Speed and bath temperature on a rotary evaporator are each set by hand on a rotary encoder, which turns endlessly through 20 detents of up to 12 N·mm and is pushed in to start; with two in each unit, 4,000 hand grips are needed a year. Measured from the panel's face, the encoder's fixed 7 mm bush ends flush, its shaft is smooth and 6 mm thick up to 2.8 mm, and a 6 mm knurl with a mean diameter of 5.8 mm follows up to the shaft's end at 10.8 mm. The nearest display window begins 19.9 mm from the shaft's axis, and the grip is splashed with water, ethanol and acetone and wiped with ethanol.

Fingers must turn this against 12 N·mm and push it in, on a shaft that offers only a knurl to hold. At 24 mm across, the rim needs 12 / 12 = 1 N, and the display window stays 7.9 mm clear.

I mould it in acetal, which ethanol and acetone do not attack and which is tough enough for a press fit. The bore is 5.71 mm, 0.09 mm under the knurl's mean diameter, so the teeth bite in over almost 7 mm and no set screw is needed. A cone that opens to 6.4 mm leads the shaft in and clears its smooth part.

The knob is a cup with a skirt and top about 1.8 mm thick and a 9.4 mm boss inside. A solid knob would sink as it cooled. The skirt narrows by 1 mm a side over its 12 mm height, which lets it leave the mould. With the shaft against the bottom of the bore, the skirt stands 1 mm off the panel, which leaves room to push the knob in.

The part in FreeCAD (millimetres):

```python
"""Knob. z = 0 is the skirt's lower edge, 1 mm off the panel's face; z points away from the panel."""

import FreeCAD as App
import Part
from FreeCAD import Vector
from math import radians, tan

KNOB_D = 24
KNOB_H = 12
KNURL_D = 5.8  # the encoder's 6 mm knurl, drawn at its mean diameter


def turn(profile):
    """Revolves a closed profile about z."""
    points = [Vector(r, 0, z) for r, z in profile]
    face = Part.Face(Part.makePolygon(points + points[:1]))
    return face.revolve(Vector(0, 0, 0), Vector(0, 0, 1), 360)


knob = turn([
    (KNOB_D / 2 - 1.8, 0),
    (KNOB_D / 2, 0),
    (KNOB_D / 2 - 1, KNOB_H),
    (9, KNOB_H),
    (8.6, KNOB_H - 0.4),
    (0, KNOB_H - 0.4),
    (0, KNOB_H - 2.2),
    (KNOB_D / 2 - 2.6, KNOB_H - 2.2),
])
rim = [e for e in knob.Edges
       if isinstance(e.Curve, Part.Circle) and abs(e.Curve.Radius - (KNOB_D / 2 - 1)) < 1e-6]
knob = knob.makeFillet(1.5, rim)

boss_h = KNOB_H - 2 - 1
boss = Part.makeCone(9.4 / 2 - boss_h * tan(radians(1)), 9.4 / 2, boss_h, Vector(0, 0, 1))
knob = knob.fuse(boss).removeSplitter()

lead_in = Part.makeCone(6.4 / 2, 6.4 / 2 - 2 * tan(radians(10)), 2, Vector(0, 0, 1))
knob = knob.cut(lead_in)

# takes a knurled 6 mm shaft, whose teeth bite in
bore = Part.makeCylinder((KNURL_D - 0.09) / 2, KNOB_H - 2.2 - 2, Vector(0, 0, 2))
knob = knob.cut(bore)

result = knob.removeSplitter()
Part.show(result)
```
